The leads of a robot's wrist need a clip inside the forearm, as far forward as possible, because the length behind it takes up the forearm's twist. The only fixing is a 2 mm aluminium strip that closes a window in the forearm's side. It has two 4.5 mm holes 100 mm apart, and the clip's M4 screw must sit in line with them, 51 mm beyond the front one. The window is 34 mm high, and the line of holes runs 9 mm below its middle. The window ends 68 mm beyond the front hole. Strip, clip and whatever joins them go in through it together. Nobody can hold a nut inside. A lead may tug at the clip with 50 N. Volume is 500 a year.

All three screws lie on one line, so a plain flat bar does the job. I cut it by laser from 6 mm S235, tap three M4 holes and zinc-plate it. With threads in the bar no nuts are needed, and 6 mm gives the strip's screws a full six millimetres of hold.

The width is 12 mm. The holes run 9 mm below the window's middle, so the bar's lower edge stays 2 mm inside the opening. It ends 6 mm beyond the clip's screw, 11 mm short of the window's end.

A tug at the clip bends it over the front screw. There the hole leaves 8 × 6² / 6 = 48 mm³, so 50 × 51 / 48 = 53 MPa, against a yield of 235. A 3 mm bar would see four times that and offer half the thread. Corners are rounded to 3 mm to spare the leads.

The model, in OpenSCAD:

```openscad
// Harness strap.
//
// x runs forward along the forearm, with the strip's front hole at x = 495; y = 0 is the window's middle.
// The clip lies against the face on z = 0, the strip against the one on z = 6.

$fn = 96;
eps = 0.01;

HARNESS_STRAP_X = [395, 495];  // the screws through the strip's two holes
HARNESS_STRAP_Z = -9;
HARNESS_STRAP_W = 12;
HARNESS_STRAP_T = 6;
HARNESS_CLIP_X = 546;  // behind the strip this strap carries the clip of the wrist's leads, far forward in the forearm
screw_size = 4;
corner_r = 3;

half = HARNESS_STRAP_W / 2;

module box_corners(x0, x1, y0, y1, r) {
    translate([x0 + r, y0 + r])
        offset(r = r)
            square([x1 - x0 - 2 * r, y1 - y0 - 2 * r]);
}

// Plain at the major diameter, right through the strap.
module tapped_hole() {
    translate([0, 0, -eps])
        cylinder(d = screw_size, h = HARNESS_STRAP_T + 2 * eps);
}

difference() {
    linear_extrude(HARNESS_STRAP_T)
        box_corners(HARNESS_STRAP_X[0] - half, HARNESS_CLIP_X + half,
                    HARNESS_STRAP_Z - half, HARNESS_STRAP_Z + half, corner_r);
    for (x = [HARNESS_STRAP_X[0], HARNESS_STRAP_X[1], HARNESS_CLIP_X])
        translate([x, HARNESS_STRAP_Z, 0])
            tapped_hole();
}
```
